Ball checks in the pump's casing feed the servo with whichever is higher, delivery or pilot pressure. Behind each ball we need a piece that limits its lift and lets the oil through.

Measured from the casing's joint face, the check's room is 11.00 mm in diameter and 16 mm deep. An 8 mm oil way goes on from its floor, on the same axis. A pressed-in seat with a 4 mm bore fills the first 6.5 mm. The 6 mm steel ball rests on the seat's inner edge.

Keep at least 10 mm² open all the way, and don't let the lifted ball shut off the flow. When delivery pressure arrives suddenly, the ball can be thrown back with up to 12.6 mm² × 34.3 MPa = 430 N. The piece must not move in its room. Mineral oil, -20 to 95 °C; 6,000 pieces a year.

The piece is a small cup, turned from C45 bar. At 10.95 mm it slips into the 11 mm room. Its 9.5 mm length fills the space between seat and floor, so the seat holds it and it needs no fixing of its own.

The pocket for the ball is 7 mm wide, which leaves a ring of 10.2 mm² round the ball. It is 6.5 mm deep and so allows 1.26 mm of lift, which opens about 11 mm² at the seat.

Four 2 mm holes through the floor add up to 12.6 mm², as much as the seat's bore. They stand 2.4 mm from the middle, inside the 8 mm way behind. The ball can touch the floor only within 0.5 mm of the middle, and the holes begin at 1.4 mm, so it can't close one. The floor is 3 mm thick and takes the ball's blow.

The part in CadQuery (millimetres):

```python
"""Check stopper."""

import cadquery as cq

CHECK_D = 11
CHECK_DEPTH = 16
CHECK_BALL_D = 6
CHECK_SEAT_END = 6.5
CHECK_FLOOR = 13

# a diameter with a chamfer at each end
stopper = (
    cq.Workplane("XY", origin=(0, 0, CHECK_SEAT_END))
    .circle((CHECK_D - 0.05) / 2)
    .extrude(CHECK_DEPTH - CHECK_SEAT_END)
    .edges("%CIRCLE")
    .chamfer(0.3)
)

bore = (
    cq.Workplane("XY", origin=(0, 0, CHECK_SEAT_END))
    .circle((CHECK_BALL_D + 1) / 2)
    .extrude(CHECK_FLOOR - CHECK_SEAT_END)
)

oil_holes = (
    cq.Workplane("XY", origin=(0, 0, CHECK_DEPTH))
    .polarArray(2.4, 0, 360, 4)
    .circle(2 / 2)
    .extrude(-3.5)
)

result = stopper.cut(bore).cut(oil_holes)
```
